Gives the output shaft of a stairlift gearbox a running track for its grease seal. A leak would drip on the customer's stairs.

From the outer face of the shaft's main bearing, outward, in mm:

- Shaft: journal 30.01 across up to 13.5, then 28. It is tough but not hardened. The main bearing, 30 bore, is pushed on over this same end before the sleeve.
- Bearing inner ring: 38 across.
- Seal: 38 × 52 × 7, from 4 to 11, pressed in from outside after the sleeve is on; its lip runs at about 6.
- The housing ends at 11. The lift's rack pinion rests endways on the sleeve and must stay at least 2 clear of the housing.
- 32 rpm, both ways, for 30,000 trips; 5,000 sleeves a year.

A 38 mm collar turned on the shaft would stop the 30 mm bearing from going on, so the track has to be a separate ring. That also lets me harden only what the lip touches. It is turned from 16MnCr5 tube and case-hardened; then the bore is ground, and the track is plunge-ground, which leaves no spiral that could pump grease out.

The bore is 29.97 mm, a 0.04 mm press on the journal, so the ring turns with the shaft and grease can't creep beneath it. The wall is 4 mm.

The sleeve is 14 mm long, from the bearing to 3 mm beyond the housing, and its end face stops the pinion there. The outer 4.5 mm is a 20° cone. It opens the lip gently when the seal is pushed on, and ends at 9.5 mm from the bearing, so the lip sits on the cylinder, about 3 mm inside it.

CAD program (CadQuery, mm):

```python
"""Seal sleeve. The hard track of the output seal; its end face stops the rack pinion 3 clear of the case.
The main bearing's outer face lies at z = -33, and outward is -Z."""

import math
import cadquery as cq

LEAD_IN = 0.5
PRESS = 0.01
HEAVY_PRESS = 0.04  # of the sleeve on its journal, on the diameter
MAIN_BEARING, MAIN_BEARING_Z = (30, 55, 13), -33  # 6006
OUTPUT_SEAL, OUTPUT_SEAL_Z = (38, 52, 7), -44  # DIN 3760; goes in from outside
RAMP_ANGLE = 20
SLEEVE_RAMP_L = 4.5
HUB_END = OUTPUT_SEAL_Z
SLEEVE_BORE, SLEEVE_END = MAIN_BEARING[0] + PRESS - HEAVY_PRESS, HUB_END - 3


def lean(height, angle):
    return abs(height) * math.tan(math.radians(angle))


r, track = SLEEVE_BORE / 2, OUTPUT_SEAL[0] / 2

result = (
    cq.Workplane("XZ")
    .polyline([
        # The cone that leads a lip onto its track
        (track - lean(SLEEVE_RAMP_L, RAMP_ANGLE), SLEEVE_END),
        (track, SLEEVE_END + SLEEVE_RAMP_L),
        (track, MAIN_BEARING_Z - LEAD_IN),
        (track - LEAD_IN, MAIN_BEARING_Z),
        # The bore, with a lead-in at each mouth
        (r + LEAD_IN, MAIN_BEARING_Z),
        (r, MAIN_BEARING_Z - LEAD_IN),
        (r, SLEEVE_END + LEAD_IN),
        (r + LEAD_IN, SLEEVE_END),
    ])
    .close()
    .revolve(360, (0, 0, 0), (0, 1, 0))
)
```
